- Holds a seat tube above a side rail; four per seat, 240,000 a year.
- Below: the flat top of a 22 mm wide square steel rail, to which it is welded.
- Above: a 19 mm round steel tube running fore and aft, its axis 36.5 mm above the rail's top and centred over the rail. It is welded on too.
- The stretched cloth seat pulls each support inward, across the rail, with about 600 N at the tube's axis. The downward load is about 200 N.
- Outdoors, painted after welding.
- The shop's presses take strip up to 4 mm thick.

The sideways pull is three times the weight, so it decides which way the strip stands. At the rail the moment is 600 x 36.5 = 21,900 N mm. A 20 x 4 mm strip with its width across the rail sees 82 MPa. Turned the other way it would see 410 MPa and yield, since S355 gives way at 355.

It is an angle, stamped in a progressive die from 4 mm S355MC, the cold-forming grade. The foot, 19 mm long overall, spreads the weld along the rail. The inner bend radius is 4 mm, one thickness, and the foot's free corners are rounded to 2 mm.

The upright leg is 30 mm high, and its top is cut to the tube's own 9.5 mm radius, 3 mm deep. That saddle sets the tube's height and centres it in the welding fixture. It also gives the weld a close seam about 14 mm wide.

The part in OpenSCAD (millimetres):

```openscad
// Support. An angle whose foot lies on the rail; the seat tube is welded into its saddle.

$fn = 96;

TUBE = 22;
SKID_H = 10;
SEAT_D = 19;
SEAT_Z = 68.5;
// thickness, inner bend radius and corners of the stamped pieces
STRIP = 4;
STRIP_R = 4;
CORNER_R = 2;
SUPPORT_W = 20;
SUPPORT_H = 30;
SUPPORT_FOOT = 15;
RAIL_TOP = SKID_H + TUBE;

eps = 0.01;

// points of the bend at radius r, from angle a to angle b
function bend(r, a, b, n = $fn / 4) = [
    for (i = [0 : n])
        let (t = a + (b - a) * i / n)
        [-STRIP_R + r * cos(t), STRIP + STRIP_R + r * sin(t)]
];

module angle_profile() {
    polygon(concat(
        [[0, SUPPORT_H]],
        bend(STRIP_R, 0, -90),
        [[-SUPPORT_FOOT, STRIP], [-SUPPORT_FOOT, 0]],
        bend(STRIP_R + STRIP, -90, 0),
        [[STRIP, SUPPORT_H]]
    ));
}

// what rounding takes off the foot's corner at +x
module foot_corner() {
    translate([SUPPORT_W / 2 - CORNER_R, -SUPPORT_FOOT + CORNER_R, -eps])
        linear_extrude(STRIP + 2 * eps)
            difference() {
                translate([0, -CORNER_R - eps])
                    square(CORNER_R + eps);
                circle(r = CORNER_R);
            }
}

module support() {
    difference() {
        rotate([90, 0, 90])
            linear_extrude(SUPPORT_W, center = true)
                angle_profile();
        foot_corner();
        mirror([1, 0, 0])
            foot_corner();
    }
}

module seat() {
    translate([0, 0, SEAT_Z - RAIL_TOP])
        rotate([90, 0, 0])
            cylinder(d = SEAT_D, h = 2 * (STRIP + eps), center = true);
}

difference() {
    support();
    seat();
}
```
